In a toy puppy one shaft turns both front legs together through 55 degrees. An overload clutch on the shaft drives it.

- Positions count from the shaft's middle. Each leg has a hexagonal socket, 4.91 mm across flats at its floor and about 5.05 mm at its mouth. The floors lie 27.5 mm out on each side, the mouths about 20 mm out.
- The clutch's hub has a hexagonal bore of 5.04 mm across flats. Hub, spring and thrust washer sit between two DIN 6799 clips of size 4, each 0.7 mm thick, whose inner faces are 14.4 mm out. The spring pushes them apart with up to 44 N.
- The clutch lets go at 0.47 N m. Either leg may take all of it.
- The legs are pushed on during assembly and must not rattle.
- 100,000 a year, at toy cost.

Hexagon bar drawn to 5 mm across flats already has the section that keys legs and clutch, so only its ends and two grooves need turning. I saw it to 55 mm, so that both ends meet the sockets' floors and the legs locate the shaft. There about 0.08 mm of interference takes out the rattle, while the wider mouths let the shaft in easily.

Each end is turned to a short lead-in, down to 4.4 mm across, which finds the socket. A groove 4 mm in diameter and 0.75 mm wide starts 14.4 mm from the middle on each side and takes the 0.7 mm clip.

The groove is the weakest section: 470 N mm / 12.6 mm³ gives 37 MPa, low for any steel. So I choose a free-cutting grade for quick turning. Both ends are alike, so the shaft cannot go in backwards.

The part in CadQuery (millimetres):

```python
"""Shoulder shaft. The same at both ends: a lead-in, and a groove for the clip that holds the clutch."""

import cadquery as cq

SHAFT_FLATS = 5
SHAFT_HALF = 27.5
SHAFT_LEAD = 0.8
CLIP_X = 14.4
CLIP_D = 4
CLIP_GROOVE = 0.75

r = SHAFT_FLATS / 2
end = [
    (r - 0.3, SHAFT_HALF),
    (r + 0.5, SHAFT_HALF - SHAFT_LEAD),
    (r + 0.5, CLIP_X + CLIP_GROOVE),
    (CLIP_D / 2, CLIP_X + CLIP_GROOVE),
    (CLIP_D / 2, CLIP_X),
    (r + 0.5, CLIP_X),
]
turned = (
    cq.Workplane("XZ")
    .polyline([(0, SHAFT_HALF), *end, *((u, -v) for u, v in end[::-1]), (0, -SHAFT_HALF)])
    .close()
    .revolve(360, (0, 0, 0), (0, 1, 0))
)
shaft = (
    cq.Workplane("XY")
    .polygon(6, SHAFT_FLATS, circumscribed=True)
    .extrude(SHAFT_HALF, both=True)
    .rotate((0, 0, 0), (0, 0, 1), 30)
    .intersect(turned)
)

result = shaft
```
